- Job: guide a lifting plate in a steel channel, one shoe at each of its corners. Travel 730 mm by hand winch, without lubrication, in brick dust.
- Datum: the axis of the shoe's clamping bolt, square to the plates.
- The shoe sits between two plates 32 mm apart. A steel sleeve of 16 mm outside diameter round the bolt keeps them apart. The sleeve can shift 1 mm each way on the bolt, to set the shoe out.
- Channel: 26 mm wide inside. Its flange edges start 15.8 mm from the axis and its web's inner face lies at 33.8 mm. The inside corners are rounded.
- Load: about 400 N sideways on either flange. At the end of travel the shoe's end face takes up to 1.1 kN on a stop 15 mm deep.
- 1,600 a year.

Sliding dry on steel among grit suggests acetal. The loads allow it: 400 N on about 630 mm² of flank is 0.6 MPa, and 1.1 kN on the stop is about 3 MPa.

The shoe is a block 40 mm tall and 32 mm thick, filling the space between the plates. From 14.6 mm outward it narrows to a 25.3 mm tongue, which leaves 0.35 mm to each flange for the scatter of the channel. The step stays 1.2 mm clear of the flange edges. The tip ends at 33.6 mm, 0.2 mm from the web, and 2 mm bevels clear the channel's rounded corners.

A 16 mm cross hole takes the sleeve, with 15 mm of heel behind its axis. The block is sawn from bar, and the tongue is milled.

The model, in OpenSCAD:

```openscad
// Lift shoe. Its origin is the middle of the bolt's axis, which runs along y; x points up the channel and z toward its web.

$fn = 96;
eps = 0.01;

FRAME_W = 300;
FRAME_X = FRAME_W / 2;
UPRIGHT = [40, 20, 3];
SHOE_PLAY = 0.2;
FLANGE_PLAY = 0.35;  // between a shoe and each flange of its channel: nothing sets it, so it takes up the scatter of stock and welding
STAGE = [30, 20, 2];
STAGE_SHOE = [UPRIGHT[0] - 2 * UPRIGHT[2] - 2 * FLANGE_PLAY, 50, 12];
SHOE_PAD = [18, 44, 5];
SHOE_SHIM = 1;
TONGUE_BEVEL = 2;
STAGE_X = FRAME_X - UPRIGHT[2] - SHOE_PLAY - STAGE_SHOE[2] - SHOE_SHIM - SHOE_PAD[2];
LIFT_BOLTS = [186, 166];
LIFT_GAP = STAGE[0] + 2;
LIFT_SHOE_H = 40;
LIFT_SHOE_HEEL = 15;
LIFT_TONGUE = STAGE[0] - 2 * STAGE[2] - 2 * FLANGE_PLAY;
LIFT_SHOE_TIP = STAGE_X - STAGE[2] - SHOE_PLAY - LIFT_BOLTS[0] / 2;
LIFT_SHOE_STEP = LIFT_SHOE_TIP - STAGE[1] + 1;
SHOE_SLEEVE = [16, 3];  // it floats 1 each way on its bolt: the shoe is set out to its channel and then clamped


// The shoe's section across the channel: the heel and its bevelled tongue.
module profile() {
    polygon([
        [-LIFT_GAP / 2, -LIFT_SHOE_HEEL],
        [LIFT_GAP / 2, -LIFT_SHOE_HEEL],
        [LIFT_GAP / 2, LIFT_SHOE_STEP],
        [LIFT_TONGUE / 2, LIFT_SHOE_STEP],
        [LIFT_TONGUE / 2, LIFT_SHOE_TIP - TONGUE_BEVEL],
        [LIFT_TONGUE / 2 - TONGUE_BEVEL, LIFT_SHOE_TIP],
        [-LIFT_TONGUE / 2 + TONGUE_BEVEL, LIFT_SHOE_TIP],
        [-LIFT_TONGUE / 2, LIFT_SHOE_TIP - TONGUE_BEVEL],
        [-LIFT_TONGUE / 2, LIFT_SHOE_STEP],
        [-LIFT_GAP / 2, LIFT_SHOE_STEP]
    ]);
}

module shoe() {
    difference() {
        rotate([90, 0, 90])
            linear_extrude(height = LIFT_SHOE_H, center = true)
                profile();
        rotate([90, 0, 0])
            cylinder(d = SHOE_SLEEVE[0], h = LIFT_GAP + 2 * eps, center = true);
    }
}

shoe();
```
